A cam-driven shaft must push a whistle's piston to and fro. Design the arm between them. Origin is the shaft, x is the piston's direction, seen in a middle position.
- The shaft carries a collet with a 3.2 mm square spigot, 0.5 mm long, on a 5.6 mm face. The square is turned -15.8° from x.
- The piston rod ends in a leg of 1.0 mm wire, parallel to the shaft, at (5, 32.8). It moves only along x.
- The shaft swings 16.8° one way, toward -x at the leg, and 11.1° the other. The leg should move evenly, about 0.57 mm a degree.
- The whistle's end face stands at x = -7.7, level with the leg.
- The push is 0.1 N. The pitch must follow the cam without visible spring or lost motion.
- 120 a year.

The leg runs on a straight line while the arm swings on an arc, so the arm needs a slot, not a hole. I lean it to 96° from x, which keeps the movement close to 0.57 mm a degree. Over the full swing the leg wanders about 2 mm along it; the slot is 3.4 mm long overall and just holds that.

The slot is 1.1 mm wide for the 1.0 mm wire, inside a head 3 mm wide. At the highest note the head stays 0.9 mm from the whistle.

It is a flat profile, laser cut from 0.8 mm C45. The shank is 2.4 mm wide, and 0.1 N at 33 mm bends it by 0.1 x 33³/(3 x 200,000 x 0.92) = 0.007 mm, far below the slot's play.

The hub is 5.6 mm like the collet, with a 3.22 mm square hole at the given angle, so the arm can't be soldered on a few degrees out.

CAD program (build123d, mm):

```python
"""Pitch arm."""

import math
from build123d import *

def polar(radius, angle, centre=(0, 0)):
    return (centre[0] + radius * math.cos(math.radians(angle)), centre[1] + radius * math.sin(math.radians(angle)))


def bearing(a, b):
    return math.degrees(math.atan2(b[1] - a[1], b[0] - a[0]))


def less(a, b):
    return (a[0] - b[0], a[1] - b[1])


SLIDE = (29.6, 29)
SLIDE_TRAVEL = 5
SLIDE_PUSH = (5.3, -26.1)
ARM_T = 0.8
PIN = 1.5
BARREL = (5, -2)
CAM_MAX = 18
WHISTLE_Y = 24.2
POST_Y = -11.5
HEADING = -30
RACK_MODULE, BIRD_LEAVES, BIRD_SHIFT, RACK_LINE = 0.3, 12, 0.3, 0.7
LIFT = (POST_Y - RACK_LINE - RACK_MODULE * (BIRD_LEAVES / 2 + BIRD_SHIFT), 38)  # y, z of the axis on which the bird folds
SPOOL_X = -13.7
HINGE_CRANK = 3.5
LIFT_CRANK = polar(HINGE_CRANK, -45, LIFT)
SONG_NOW = 190
ARBOR_R = 22.5
NOSE_L = 15.5
NOSE_R = 0.6
LEVERS = {"pitch": (-17, -1), "valve": (130, 1), "stop": (46, 1), "lift": (-32, 1), "turn": (168, -1)}  # where its arbor stands, and which way its cam turns it
ARBOR = {name: polar(ARBOR_R, angle, BARREL) for name, (angle, _) in LEVERS.items()} | {"lid": (19, 20)}
HAND = {name: hand for name, (_, hand) in LEVERS.items()} | {"lid": 1}
ARM_HUB = 5.6
ARM_W = 2.4
SPIGOT_SQUARE = 3.2
SPIGOT_PLAY = 0.02
FORK_X = {"lift": 7.3, "lid": 4.2}
FORK_PLAY = {"lift": 0.08, "lid": 0.15}
SLIDE_PIN, TURN_TIP = (SLIDE[0] + SLIDE_PUSH[0], SLIDE_PUSH[1]), (SPOOL_X, LIFT[0] + 1.95)
PISTON_PIN = (ARBOR["pitch"][0] + 5, WHISTLE_Y)
PITCH_SLOT = 96


def opening(radius):
    """The angle at a lever's arbor between the barrel and the nose, with the nose on this cam radius."""
    return math.degrees(math.acos((ARBOR_R ** 2 + NOSE_L ** 2 - (radius + NOSE_R) ** 2) / (2 * ARBOR_R * NOSE_L)))


def dropped(angle):
    """The cam radius that lets a lever fall this far from the rim."""
    return math.sqrt(ARBOR_R ** 2 + NOSE_L ** 2 - 2 * ARBOR_R * NOSE_L * math.cos(math.radians(opening(CAM_MAX) - angle))) - NOSE_R


def swing(pivot, point, axis, travel):
    """How far a lever turns while this point of it travels along x (0) or y (1)."""
    radius = math.dist(pivot, point)
    return abs(math.degrees(math.asin((point[axis] - pivot[axis] + travel) / radius) - math.asin((point[axis] - pivot[axis]) / radius)))


def facing(heading):
    """The turn cam's radius for a heading of the bird; it folds facing left, at -180."""
    rack = lambda h: math.radians(h - HEADING) * RACK_MODULE * BIRD_LEAVES / 2
    home, now = (swing(ARBOR["turn"], TURN_TIP, 0, rack(h)) for h in (-180, heading))
    return dropped(home - now if heading < HEADING else home + now)


LIFT_FORK = [(FORK_X["lift"], LIFT_CRANK[0] - PIN), (FORK_X["lift"] + 0.5, LIFT_CRANK[0] + PIN + FORK_PLAY["lift"])]
LIFT_SWING = swing(ARBOR["lift"], LIFT_FORK[0], 1, -HINGE_CRANK * math.sqrt(2))
STOP_SWING = swing(ARBOR["stop"], SLIDE_PIN, 0, -SLIDE_TRAVEL)
FOLLOW_UP = 2.5
NOTES = [(26, 1), (35, 1), (44, 1), (53, 14), (76, 1), (85, 1), (94, 1), (103, 1), (112, 18), (140, 5), (153, 5), (166, 1), (175, 1),
         (195, 16), (220, 1), (229, 1), (238, 1), (247, 1), (256, 6), (270, 20)]  # where each tooth starts to rise, and how long it holds
NOTE_LIFT, NOTE_RISE, NOTE_FALL = 0.8, 4, 2
CAMS = {  # (angle of the song, radius)
    "pitch": [(20, 17), (40, 17), (54, 13), (72, 16), (84, 12.5), (90, 12.5), (112, 16), (116, 16), (134, 10.6), (140, 10.6), (180, 18), (186, 15), (196, 15), (206, 12), (210, 12),
              (232, 15.5), (240, 13), (262, 16.5), (270, 16.5), (290, 10.6), (298, 10.6), (345, 17)],
    "valve": [row for start, hold in NOTES for row in ((start, CAM_MAX - NOTE_LIFT), (start + NOTE_RISE, CAM_MAX), (start + NOTE_RISE + hold, CAM_MAX), (start + NOTE_RISE + hold + NOTE_FALL, CAM_MAX - NOTE_LIFT))],
    "stop": [(-8, CAM_MAX), (-4.2, dropped(STOP_SWING + FOLLOW_UP)), (0, dropped(STOP_SWING + FOLLOW_UP)), (13, CAM_MAX)],
    "lift": [(5, CAM_MAX), (21, dropped(LIFT_SWING)), (302, dropped(LIFT_SWING)), (346, CAM_MAX)],
    "turn": [(angle, facing(heading)) for angle, heading in ((26, -180), (58, -20), (66, -20), (92, -120), (98, -120), (120, -30), (126, -30), (154, -140), (160, -140), (184, HEADING), (196, HEADING),
                                                             (226, -150), (232, -150), (252, -70), (258, -70), (294, -180))]}
CAM_NOW = {name: [radius for angle, radius in rows if angle < SONG_NOW][-1] for name, rows in CAMS.items()}
NOSE_WAY = {name: stands + 180 + hand * opening(CAM_NOW[name]) for name, (stands, hand) in LEVERS.items()}
NOSE_TO_SCREW = 135
SCREW_WAY = {name: NOSE_WAY[name] + HAND[name] * NOSE_TO_SCREW for name in LEVERS} | {"beak": 180, "brake": 180, "turn hook": 205, "lid": 30}


def bar(width, *points, mode=Mode.ADD):
    """Adds a strip with round ends through the points."""
    for a, b in zip(points, points[1:]):
        with Locations(((a[0] + b[0]) / 2, (a[1] + b[1]) / 2)):
            SlotCenterToCenter(math.dist(a, b), width, rotation=bearing(a, b), mode=mode)


def discs(diameter, *points, mode=Mode.ADD):
    with Locations(*points):
        Circle(diameter / 2, mode=mode)


PISTON_WIRE = 1


def hub(screw_way):
    discs(ARM_HUB, (0, 0))
    Rectangle(SPIGOT_SQUARE + SPIGOT_PLAY, SPIGOT_SQUARE + SPIGOT_PLAY, rotation=screw_way, mode=Mode.SUBTRACT)


def eye(name, point):
    """A place, seen from a lever's arbor."""
    return less(point, ARBOR[name])


ends = [polar(run, PITCH_SLOT, eye("pitch", PISTON_PIN)) for run in (-0.6, 1.7)]
with BuildPart() as arm:
    with BuildSketch():
        bar(ARM_W, (0, 0), ends[0])
        bar(PISTON_WIRE + 2, *ends)
        bar(PISTON_WIRE + 0.1, *ends, mode=Mode.SUBTRACT)
        hub(SCREW_WAY["pitch"])
    extrude(amount=ARM_T)

result = arm.part
```
